This part forms the roof, sides and back of a cage that guides a plug-in optical module (1 W) and shields it. Yearly need: 200,000.

Datum: mouth x 0, bore axis y 0, board face z 0 at x 42.5. The cage rises 1° toward the mouth.

- Bore: 14 wide, roof at z 9.45.
- A separate floor covers x 0 to 35. Its skirts lap the outside of the sides up to z 2.3, and the sides must end at z 1.0 there. Eight laser spots weld each skirt to its side, and through them the floor passes on a 90 N pull.
- Receptacle inside: x 38.4 to 47.6, 11.2 wide, 5.4 high.
- Board, already soldered: 1.57 thick, plated holes of 1.05 at y 7.125 (x 13.1, 21.6, 31.6, 36.6, 41.6, 46.6), y -7.125 (x 16.6, 26.6, 36.6, 41.6, 46.6) and x 48.7 (y 0, ±4.8). Fast signal tracks cross under the back.
- Earthed bracket round the mouth at x 3.43: edges at y ±7.7 (scatter 0.15) and z 10.42 (scatter 0.28).

The sheet must spring at the mouth yet stand firm on the board, so I use nickel silver 0.25 mm thick, pressed in a progressive die and nickel-plated.

Roof and sides fold as a channel, and the back folds down from the roof with wings that lap the sides and close the corners. Fourteen legs lie in line with their walls. Each has an eye 1.11 mm wide that squeezes into its 1.05 mm hole, so no second soldering is needed, and 1.6 mm shoulders set the height. Shared evenly, 90 N is about 6 N a leg. Between its legs the back stays 0.5 mm above the signal tracks.

Three roof fingers and two on each side bow out to the bracket. They are drawn as fitted; the bracket presses them in by 0.33 and 0.25 mm, more than the scatter. The roof fingers are 9.07 mm long to the crest, so the worst strain is 1.5 x 0.25 x 0.61 / 9.07² = 0.28%.

Eleven 2 mm roof holes let heat out.

The model, in CadQuery:

```python
"""Cage cover."""

from math import dist, radians, sin, tan
import cadquery as cq

BOARD_FACE = 3
BRACKET_T = 0.86
WINDOW_X = 3.1
WINDOW_W = 11
WINDOW_H = 15.4
SOCKET_PEG_X = 42.5
CAGE_L, BORE_W, BORE_H, CAGE_T, MOUTH_X = 48.8, 14, 8.95, 0.25, -3
TILT = 1                                       # PCI version: it rises toward the mouth, so that the latch works inside the chassis' opening
COVER_R, FLOOR_R, STANDOFF = 0.25, 0.5, 0.25
FLOOR_TOP = STANDOFF + CAGE_T
ROOF = FLOOR_TOP + BORE_H
WALL_Y, WALL_END = (BORE_W + CAGE_T) / 2, CAGE_L - CAGE_T - COVER_R
ROOF_HOLE_D = 2
ROOF_HOLES = [(16.7 + 4.4 * i, y) for i in range(7) for y in ((0,) if i % 2 else (-4, 4))]
BEAD_XS, BEAD_Z, BEAD_L, BEAD_W, BEAD_R, BEAD_H = (18, 28, 38), 6.5, 5, 1.5, 0.5, 0.4  # embossed in the side wall at +y only
FINGER_W, FINGER_SLOT, FINGER_TIP, FINGER_CREST = 1.3, 0.4, 2.3, BRACKET_T / 2 - MOUTH_X
ROOF_FINGERS = (-3.9, 0, 3.9)
WALL_FINGERS = (3.5, 7.2)
CAGE_X = BOARD_FACE + (SOCKET_PEG_X - FINGER_CREST) * tan(radians(TILT))  # where the cage's z = 0 passes through the bracket
ROOF_BOW = (12.5, WINDOW_X + WINDOW_W - CAGE_X - ROOF - CAGE_T, 0.1)
WALL_BOW = (11, (WINDOW_H - BORE_W) / 2 - CAGE_T, 0)
LEG_L = 2.4
LEG_NECK = 0.8
LEG_TIP = 0.4
SHOULDER_W = 1.6
EYE_W, EYE_L, EYE_DEPTH, EYE_SLOT = 1.11, 0.5, 1.05, (1.1, 0.35)           # eye of the needle
WALL_LEGS = {1: (13.1, 21.6, 31.6, 36.6, 41.6, 46.6), -1: (16.6, 26.6, 36.6, 41.6, 46.6)}
REAR_LEGS, REAR_NECK, REAR_RELIEF = (-4.8, 0, 4.8), 12, 0.5       # the rear panel stands clear of the 25 Gb/s pairs
WING_L, WING_Y = 2.5, WALL_Y + CAGE_T + 0.02                      # its wings lap the walls and close the corners
FLOOR_L = 35
SKIRT_GAP = 0.3
SKIRT_FOOT = FLOOR_TOP + FLOOR_R
ROOF_Z = ROOF + CAGE_T / 2
REAR_X, REAR_TOP = CAGE_L - CAGE_T / 2, ROOF - COVER_R * 2
REAR = [(WALL_END - 1, ROOF_Z), (REAR_X, ROOF_Z), (REAR_X, REAR_TOP)]
WING = [(WALL_Y - 1, REAR_X), (WING_Y, REAR_X), (WING_Y, CAGE_L - WING_L)]


def finger_line(bow):
    """A grounding finger, from its root forward; its crest bears on the bracket's window."""
    root, rise, tip = bow
    return [(root + FINGER_SLOT, 0), (root, 0), (FINGER_CREST, rise), (FINGER_TIP, tip)]


def outline(work, corners):
    """A closed wire from corners (x, y) or (x, y, radius); the first corner is sharp."""
    points = [cq.Vector(*c[:2]) for c in corners]
    work = work.moveTo(*corners[0][:2])
    for i, (x, y, *radius) in enumerate(corners[1:], 1):
        if not any(radius):
            work = work.lineTo(x, y)
            continue
        r, corner = radius[0], points[i]
        back = (points[i - 1] - corner).normalized()
        ahead = (points[(i + 1) % len(points)] - corner).normalized()
        half = back.getAngle(ahead) / 2
        start = corner + back * (r / tan(half))
        middle = corner + (back + ahead).normalized() * (r / sin(half) - r)
        end = corner + ahead * (r / tan(half))
        work = work.lineTo(start.x, start.y).threePointArc((middle.x, middle.y), (end.x, end.y))
    return work.close()


def section(line, thickness, radius):
    """The corners of a strip that is bent along a middle line."""
    ways = [((c - a) / dist((a, b), (c, d)), (d - b) / dist((a, b), (c, d)))
            for (a, b), (c, d) in zip(line, line[1:])]
    left, right = [], []
    for (x, y), (ux, uy), (vx, vy) in zip(line, ways[:1] + ways, ways + ways[-1:]):
        turn = ux * vy - uy * vx
        reach = thickness / 2 / (1 + ux * vx + uy * vy)
        for side, edge in ((1, left), (-1, right)):
            r = 0 if turn == 0 else radius if side * turn > 0 else radius + thickness
            edge.append((x - side * reach * (uy + vy), y + side * reach * (ux + vx), r))
    return left + right[::-1]


def board_z(x):
    """The board's face under the tilted cage."""
    return (x - SOCKET_PEG_X) * tan(radians(TILT))


def leg(at, face, edge):
    """The corners of a press-fit leg, which comes down from an edge and enters the board at `face`."""
    half = [(SHOULDER_W / 2, edge - face), (SHOULDER_W / 2, 0), (LEG_NECK / 2, 0),
            (EYE_W / 2, EYE_L / 2 - EYE_DEPTH), (EYE_W / 2, -EYE_L / 2 - EYE_DEPTH), (LEG_TIP / 2, -LEG_L, 0.15)]
    return [(at + way * a, face + b, *r) for way in (-1, 1) for a, b, *r in half[::-way]]


def wall_edge(side):
    """The lower edge of a cage wall, from the mouth to the rear."""
    step, low = FLOOR_L + SKIRT_GAP, board_z(WALL_END) + STANDOFF
    front = [c for x in WALL_LEGS[side] if x < step for c in leg(x, board_z(x), SKIRT_FOOT)]
    rear = [c for x in WALL_LEGS[side] if x > step for c in leg(x, board_z(x), low)]
    return [(0, SKIRT_FOOT), *front, (step, SKIRT_FOOT), (step, low), *rear, (WALL_END, low)]


REAR_FOOT = board_z(REAR_X) + REAR_RELIEF
REAR_EDGE = [c for y in REAR_LEGS for c in leg(y, board_z(REAR_X), REAR_FOOT)]


def wall_plane(side, z):
    return cq.Plane(origin=(0, side * WALL_Y, z), xDir=(1, 0, 0), normal=(0, side, 0))


cover = outline(
    cq.Workplane("YZ"),
    section([(-WALL_Y, ROOF - 1), (-WALL_Y, ROOF_Z), (WALL_Y, ROOF_Z), (WALL_Y, ROOF - 1)], CAGE_T, COVER_R),
).extrude(WALL_END)

for side, places in WALL_LEGS.items():
    wall = (
        outline(cq.Workplane("XZ", origin=(0, side * WALL_Y + CAGE_T / 2, 0)),
                wall_edge(side) + [(WALL_END, ROOF - 1), (0, ROOF - 1)])
        .pushPoints([(x, board_z(x) - EYE_DEPTH) for x in places])
        .slot2D(*EYE_SLOT, 90)
        .extrude(CAGE_T)
    )
    cover = cover.union(wall)

bead = (
    cq.Sketch()
    .push([(x, 0) for x in BEAD_XS])
    .rect(BEAD_L + 2 * BEAD_H, BEAD_W + 2 * BEAD_H)
    .reset()
    .vertices()
    .fillet(BEAD_R + BEAD_H)
    .reset()
)
bead_plane = cq.Workplane(wall_plane(1, BEAD_Z))
cover = cover.union(bead_plane.workplane(offset=CAGE_T / 2).placeSketch(bead).extrude(BEAD_H, taper=45))
cover = cover.cut(bead_plane.workplane(offset=-CAGE_T / 2).placeSketch(bead).extrude(BEAD_H, taper=45))

# Rear panel, folded down from the roof, with its wings
neck = outline(cq.Workplane("XZ", origin=(0, REAR_NECK / 2, 0)), section(REAR, CAGE_T, COVER_R)).extrude(REAR_NECK)
panel = (
    outline(cq.Workplane("YZ", origin=(REAR_X - CAGE_T / 2, 0, 0)),
            [(-WING[0][0], REAR_TOP), (-WING[0][0], REAR_FOOT), *REAR_EDGE, (WING[0][0], REAR_FOOT), (WING[0][0], REAR_TOP)])
    .pushPoints([(y, board_z(REAR_X) - EYE_DEPTH) for y in REAR_LEGS])
    .slot2D(*EYE_SLOT, 90)
    .extrude(CAGE_T)
)
cover = cover.union(neck).union(panel)
for side in WALL_LEGS:
    wing = outline(
        cq.Workplane("XY", origin=(0, 0, REAR_FOOT)),
        section([(x, side * y) for y, x in WING], CAGE_T, COVER_R),
    ).extrude(REAR_TOP - REAR_FOOT)
    cover = cover.union(wing)

cover = cover.cut(
    cq.Workplane("XY", origin=(0, 0, ROOF)).pushPoints(ROOF_HOLES).circle(ROOF_HOLE_D / 2).extrude(CAGE_T)
)

# Grounding fingers round the mouth; each plane lies in the sheet's middle and faces out
roof_planes = [cq.Plane(origin=(0, y, ROOF_Z), xDir=(1, 0, 0), normal=(0, 0, 1)) for y in ROOF_FINGERS]
wall_planes = [wall_plane(side, z) for side in WALL_LEGS for z in WALL_FINGERS]
for planes, bow in ((roof_planes, ROOF_BOW), (wall_planes, WALL_BOW)):
    line = finger_line(bow)
    length = sum(map(dist, line, line[1:])) + FINGER_SLOT
    finger = outline(
        cq.Workplane("XZ", origin=(0, FINGER_W / 2, 0)), section(line, CAGE_T, COVER_R)
    ).extrude(FINGER_W)
    for plane in planes:
        window = (
            cq.Workplane(plane)
            .center(line[0][0] - length / 2, 0)
            .box(length, FINGER_W + 2 * FINGER_SLOT, CAGE_T)
        )
        cover = cover.cut(window).union(cq.Workplane(obj=finger.val().moved(cq.Location(plane))))

result = cover
```
